The operator of a balancing machine chooses one of four gears at standstill and needs the spindle speeds in view while doing so. Design the blank for that table: a heading and four rows, readable from about 1 m. It sits on the flat front of a powder-coated steel hood, below the slot of the gear lever. The slot is 198 mm long, and its lower edge lies 268 mm above the hood's lower edge; the space between is free. Oily hands and cleaning rags touch the plate daily. 60 are needed a year.

Five lines of text at 18 mm each make 90 mm of height, and 102 mm of width leaves room for the gear positions beside the speeds. That fills about a third of the free height, so the plate stays well clear of the lever's slot.

I take 1 mm aluminium sheet, 5052-H32. It doesn't rust under oily rags, and since it lies flat on the hood it needs no stiffness of its own. Glue holds it, so there are no holes through the text or the hood.

The outline is laser cut, which needs no tool at this volume. The corners have a 3 mm radius so that a rag doesn't catch on them, and tumbling takes off the burr before the plate is painted.

The model, in build123d:

```python
"""Speed plate, lying flat about its own middle. In DATA_PLATES, x and z place each plate's middle on the machine; z counts from the floor, and the hood's lower edge is at 1330."""

import itertools
from build123d import *

Z = Vector(0, 0, 1)
DATA_PLATES = {"rating": (99, 1638, 120, 72), "speed": (495, 1461, 102, 90), "range": (495, 1696, 52, 14), "shift": (495, 1654, 38, 14)}  # x, z, width, height
DATA_PLATE_T = 1


def both(half):
    return (-half, half)


def prism(sketch, way, reach, mode=Mode.ADD):
    extrude(sketch.moved(Location(way * min(reach))), amount=abs(reach[1] - reach[0]), dir=way, mode=mode)


def windows(plane, us, vs, radius):
    """Rounded rectangles, one for each pair of spans."""
    with BuildSketch(plane) as sketch:
        for u, v in itertools.product(us, vs):
            with Locations((sum(u) / 2, sum(v) / 2)):
                RectangleRounded(abs(u[1] - u[0]), abs(v[1] - v[0]), radius)
    return sketch.sketch


name = "speed"

_, _, width, height = DATA_PLATES[name]
with BuildPart() as plate:
    prism(windows(Plane.XY, [both(width / 2)], [both(height / 2)], 3), Z, (0, DATA_PLATE_T))

result = plate.part
```
